The upper half of a small drive gearbox in a robot vacuum closes the case, holds the motor down and guides two vertical shafts. Datum: main shaft axis, z = 0 at the split.

- Main shaft: 3 mm, ends at z 4.7. Its gear's hub ends at z 1.9. Side load here: 7 N at stall.
- Countershaft: 2 mm, at (0, 15), passes right through. Its collar ends at z 3.1.
- Outside, a gear on the countershaft starts at z 5.5. A second gear, bore 4.8 mm and 3.8 mm long in the bore, must idle beside it at (11.0, 10.2).
- Motor: 20 mm can, 15 mm over flats, axis in the split at y 25, x -34 to -9. Front boss 6 mm; at the rear, tags and a 10 mm boss, 2 mm long.
- Case rim: x ±15, y -15 to 30, wall 1.2 mm.
- 2.6 mm screws: (10, -16.5), (19, 20), (-25, 9.5). Dowel holes, 2.1 mm: (17.2, 2), (-13, -11).
- Greased. 200,000 a year.

If the lid itself is a bearing material, the shafts need no bushes. Acetal is, and an injection mould places all the bores in one piece.

The main shaft runs in a 3.15 mm bore, 2.7 mm long. At stall, 7 N over about 3 x 1.9 mm is 1.2 MPa, low for greased acetal. The countershaft's bore is 2.15 mm. The two bearing faces stand 0.3 mm above the gear's hub and the collar.

The idling gear turns on a 4.6 mm stud moulded on top, with a pilot hole for a 2.2 mm retaining screw. The screw needs a flange head, 5.7 mm wide: a common head of about 4 mm would pass through the gear's bore. The stud rises to z 9.5, 0.3 mm more than the gear's bore needs, so the screw's head cannot clamp the gear.

Half a nest grips the motor's upper flat and round sides, a bulkhead seats its front boss, and a window, 5.2 mm high, clears the tags and the rear boss, which reaches 5 mm. Two tapered pins enter the dowel holes and keep the bores in line with those below. The screw ears are 2.4 mm thick, the roof 1.2 mm.

CAD program (FreeCAD, mm):

```python
"""Gearbox lid. Carries the upper bearings and the stud of the second take-off gear. The split, the brief's z = 0, is at z 39.1 here"""

import math
import FreeCAD as App
import Part
from FreeCAD import Vector

WALL = 1.4
THIN = 1.2
DRAFT = 1  # degrees
RIB_DRAFT = 0.6  # degrees
RUN = 0.15  # play of a steel shaft in a moulded bearing
LEAD_IN = 0.3
BIG_BOSS = 5.6
BIG_CLEAR = 2.9
SMALL_PILOT = 1.75
WELL_CEILING = 29
WELL_TOP = WELL_CEILING + WALL
SHAFT_D, PIN_D = 3, 2
MODULE = 0.5
WORM_WHEEL_TEETH, PINION_TEETH, OUTPUT_TEETH, TAKE_OFF_TEETH = 30, 12, 48, 24
WORM_PITCH_D = 5
COUNTER_Y = MODULE * (PINION_TEETH + OUTPUT_TEETH) / 2
WORM_Y = COUNTER_Y + (MODULE * WORM_WHEEL_TEETH + WORM_PITCH_D) / 2
TAKE_OFF_X = MODULE * TAKE_OFF_TEETH / 2
GEARBOX_TURN = math.degrees(math.asin(TAKE_OFF_X / COUNTER_Y))
MOTOR_D = 20
MOTOR_FLATS = 15
MOTOR_L = 25
MOTOR_FACE = -9
SPLIT = WELL_TOP + THIN + MOTOR_FLATS / 2
CASE_R = 15
LID_TOP = 44
LID_EAR = 2.4
CASE_SCREWS = ((10, -16.5), (19, 20), (-25, 9.5))
CASE_DOWELS = ((17.2, 2), (-13, -11))
TAKE_OFF_Z = 44.6
STUD_D = 4.6
STUD_TOP = 48.6


def slope(degrees):
    return math.tan(math.radians(degrees))


def polar(radius, degrees):
    return radius * math.cos(math.radians(degrees)), radius * math.sin(math.radians(degrees))


def oblong(x0, x1, y0, y1, grow=0):
    x0, x1, y0, y1 = x0 - grow, x1 + grow, y0 - grow, y1 + grow
    corners = [Vector(x, y, 0) for x, y in ((x0, y0), (x1, y0), (x1, y1), (x0, y1))]
    return Part.makePolygon(corners + corners[:1])


def ear(at, toward, width):
    """A lug round a screw, which reaches 6 toward the wall that carries it."""
    at, toward = Vector(at[0], at[1], 0), Vector(toward[0], toward[1], 0)
    way = (toward - at).normalize()
    root = at + way * 6
    end = way * (width / 2)
    side = Vector(-end.y, end.x, 0)
    return Part.Wire([
        Part.LineSegment(root + side, at + side).toShape(),
        Part.Arc(at + side, at - end, at - side).toShape(),
        Part.LineSegment(at - side, root - side).toShape(),
        Part.Arc(root - side, root + end, root + side).toShape(),
    ])


def drafted(plan, z0, z1, draft=DRAFT):
    """A plan, given as a function of its growth, from height z0 to z1 and narrowing on the way by its draft."""
    base = plan(0).translated(Vector(0, 0, z0))
    end = plan(-abs(z1 - z0) * slope(draft)).translated(Vector(0, 0, z1))
    return Part.makeLoft([base, end], True, True)


def rounded(d, z0, z1, at=(0, 0), draft=RIB_DRAFT):
    """A boss of diameter d at height z0, narrowing toward z1 by its draft."""
    high = abs(z1 - z0)
    return Part.makeCone(d / 2, d / 2 - high * slope(draft), high, Vector(at[0], at[1], z0), Vector(0, 0, z1 - z0))


def bore(d, z0, z1, at=(0, 0)):
    """A parallel hole from its mouth at z0, which has a lead-in, to z1."""
    mouth, way, r = Vector(at[0], at[1], z0), Vector(0, 0, z1 - z0), d / 2
    hole = Part.makeCylinder(r, abs(z1 - z0), mouth, way)
    return hole.fuse(Part.makeCone(r + LEAD_IN, r, LEAD_IN, mouth, way))


def case_plan(grow=0):
    r, front = CASE_R + grow, COUNTER_Y + CASE_R + grow
    arcs = []
    for x, y, radius, start in ((-r, -r, r - 1, 180), (r, -r, r - 1, 270), (r, front, r - 3, 0), (-r, front, 3 + grow, 90)):
        centre = Vector(x - math.copysign(radius, x), y - math.copysign(radius, y), 0)
        arcs.append(Part.makeCircle(radius, centre, Vector(0, 0, 1), start, start + 90))
    edges = []
    for arc, following in zip(arcs, arcs[1:] + arcs[:1]):
        edges += [arc, Part.makeLine(arc.Vertexes[-1].Point, following.Vertexes[0].Point)]
    return Part.Wire(edges)


def motor_window():
    return drafted(lambda grow: oblong(MOTOR_FACE - MOTOR_L - 3, MOTOR_FACE - MOTOR_L + 1, WORM_Y - 8.2, WORM_Y + 8.2, grow), SPLIT, SPLIT + 5.2)


def motor_barrel(grow):
    """The upper half of the nest round the drive motor, above the gearbox's split."""
    barrel = Part.makeCylinder(MOTOR_D / 2 + 0.05 + grow, 2 * MOTOR_L, Vector(MOTOR_FACE - 1.5 * MOTOR_L, WORM_Y, SPLIT), Vector(1, 0, 0))

    def ends(more):
        return oblong(MOTOR_FACE - MOTOR_L - 0.1 - grow, MOTOR_FACE + 0.1 + grow, WORM_Y - MOTOR_D, WORM_Y + MOTOR_D, more)

    return barrel.common(drafted(ends, SPLIT, SPLIT + MOTOR_FLATS / 2 + grow, RIB_DRAFT))


STUD_AT = polar(COUNTER_Y, 90 - 2 * GEARBOX_TURN)


def gearbox_half(top, ears):
    """The lid's shell: a room for the gears, a nest for the motor, and ears."""
    half = drafted(case_plan, SPLIT, top)
    for x, y in CASE_SCREWS + CASE_DOWELS:
        wall = (x, WORM_Y) if x < -CASE_R else (0, min(max(y, 0), COUNTER_Y))
        half = half.fuse(drafted(lambda grow: ear((x, y), wall, BIG_BOSS + 1 + 2 * grow), SPLIT, SPLIT + ears))
    for x, y in CASE_SCREWS:
        half = half.cut(Part.makeCylinder(BIG_CLEAR / 2, ears, Vector(x, y, SPLIT)))
    half = half.fuse(motor_barrel(THIN)).removeSplitter()
    half = half.cut(drafted(lambda grow: case_plan(grow - THIN), SPLIT, top - THIN))
    half = half.cut(motor_barrel(0))
    # A bulkhead with a seat for the motor's front boss, and a window for its tags
    half = half.fuse(drafted(lambda grow: oblong(MOTOR_FACE + 0.02, MOTOR_FACE + WALL, WORM_Y - 4.8, COUNTER_Y + CASE_R - 0.4, grow), top - THIN, SPLIT, RIB_DRAFT))
    half = half.removeSplitter()
    half = half.cut(Part.makeCylinder(3.05, 3, Vector(MOTOR_FACE + 2, WORM_Y, SPLIT), Vector(-1, 0, 0)))
    half = half.cut(motor_window())
    return half.removeSplitter()


under = LID_TOP - THIN
lid = gearbox_half(LID_TOP, LID_EAR)
lid = lid.fuse(rounded(SHAFT_D + 3, under, SPLIT + 2.2))
lid = lid.cut(bore(SHAFT_D + RUN, SPLIT + 2.2, LID_TOP))
for at in ((0, COUNTER_Y), STUD_AT):
    lid = lid.fuse(rounded(STUD_D + 2, LID_TOP, TAKE_OFF_Z - 0.1, at))
lid = lid.fuse(rounded(PIN_D + 2.6, under, under - 0.3, (0, COUNTER_Y))).removeSplitter()
lid = lid.cut(bore(PIN_D + RUN, under - 0.3, TAKE_OFF_Z, (0, COUNTER_Y)))
lid = lid.fuse(rounded(STUD_D, TAKE_OFF_Z - 0.1, STUD_TOP, STUD_AT)).removeSplitter()
lid = lid.cut(bore(SMALL_PILOT, STUD_TOP, under, STUD_AT))
for at in CASE_DOWELS:
    lid = lid.fuse(rounded(2, SPLIT, SPLIT - WALL, at, 3))

result = lid.removeSplitter()
Part.show(result)
```
